- Job: keeps the slotted front of a lacquered oak handle from splitting when a steel tang is driven into it, and later when the handle is pushed sideways.
- The handle's nose is 22.6 to 22.8 mm across and 15.5 mm long, ending at a shoulder 27 mm across. That shoulder is the datum.
- The tang, 4 mm thick and 22.2 mm wide, passes through afterward. A step on its edge must seat on the ferrule's front face, 11.5 mm ahead of the shoulder.
- Side load from the tang: about 700 N.
- A hand may slide forward onto it, so it must not stand out past the handle or have a sharp rim.
- Outdoors, in damp and sap.
- Two on each pair of hedge shears: 40,000 a year.

A plain ring does this, so I turn it from S235 steel tube: bore, crown and part off in one setting.

The length of 11.5 mm fills the space between the handle's shoulder and the tang's step, which traps the ring at both ends. The bore is 22.5 mm, 0.1 to 0.3 mm under the oak nose, so it presses on tight. A 0.3 mm chamfer at the end that goes on first leads it over the wood.

The outside is barrel-shaped, 26.5 mm at the middle and 24.5 mm at the ends. That leaves 2 mm of wall at the middle and 1 mm at the rims, less the chamfer, and keeps the ring below the 27 mm handle. Tumbling takes off the burrs. The ring is painted before pressing, since the oak is already finished by then, and nothing is formed afterward that could crack the paint.

The part in OpenSCAD (millimetres):

```openscad
/* Ferrule, along z: the front face, where the tang's step seats, is at z = 0;
   the chamfered end meets the handle's shoulder at z = 11.5. */

$fn = 96;

FERRULE_L = 11.5;
FERRULE_D = 26.5;
FERRULE_END_D = 24.5;
FERRULE_BORE = 22.5;
FERRULE_LEAD = 0.3;

// Barrel arc: bulge over the ends, radius and half angle
bulge = (FERRULE_D - FERRULE_END_D) / 2;
arc_r = (pow(FERRULE_L / 2, 2) + pow(bulge, 2)) / (2 * bulge);
arc_a = asin(FERRULE_L / 2 / arc_r);
arc_steps = 32;

module ferrule_profile() {
    polygon(concat(
        [for (i = [0 : arc_steps])
            let (a = arc_a * (2 * i / arc_steps - 1))
            [FERRULE_D / 2 - arc_r + arc_r * cos(a), FERRULE_L / 2 + arc_r * sin(a)]],
        [
            [FERRULE_BORE / 2 + FERRULE_LEAD, FERRULE_L],
            [FERRULE_BORE / 2, FERRULE_L - FERRULE_LEAD],
            [FERRULE_BORE / 2, 0]
        ]
    ));
}

rotate_extrude()
    ferrule_profile();
```
